Seven switches stand in a welded stainless gas tank, each between two 4 mm stainless end plates whose facing sides must stay 480 mm apart, because a rotor 479.4 mm long turns between them. One distance piece a switch, 840 a year, sets that gap away from the beams; seen from the front and measured from the rotor's axis, it stands 6 mm left and 451 mm up in six bays, and 86 mm left and 17 mm up in the seventh. There the nearest corner of live 12 kV copper is 54.5 mm left of the axis and 20 mm below it, and 40 mm of gas must remain.

Length is what matters here: 480 mm leaves the rotor 0.3 mm of play at each end, and a short piece would pinch it. So a tube is faced square at both ends on the lathe, and nothing else is machined. It is stainless 304 like the plates, since it is welded to both.

The outside diameter is 13.5 mm with a wall of 2.6 mm. In the tightest bay its axis is √(31.5² + 37²) = 48.6 mm from the live corner, which leaves about 42 mm of gas. A tube of 20 mm would leave only 39 mm, under the limit. The same tube serves all seven bays, so there is one length to cut and one part to stock.

The part in CadQuery (millimetres):

```python
"""Cheek spacer."""

import cadquery as cq

CHEEK_Y = (270, 750)
SPACER = (13.5, 8.3, CHEEK_Y[1] - CHEEK_Y[0])


def make_cheek_spacer():
    outer, bore, length = SPACER
    # The XZ plane faces -y, so the tube is extruded backwards to run along +y.
    return cq.Workplane("XZ").circle(outer / 2).circle(bore / 2).extrude(-length)


result = make_cheek_spacer()
```
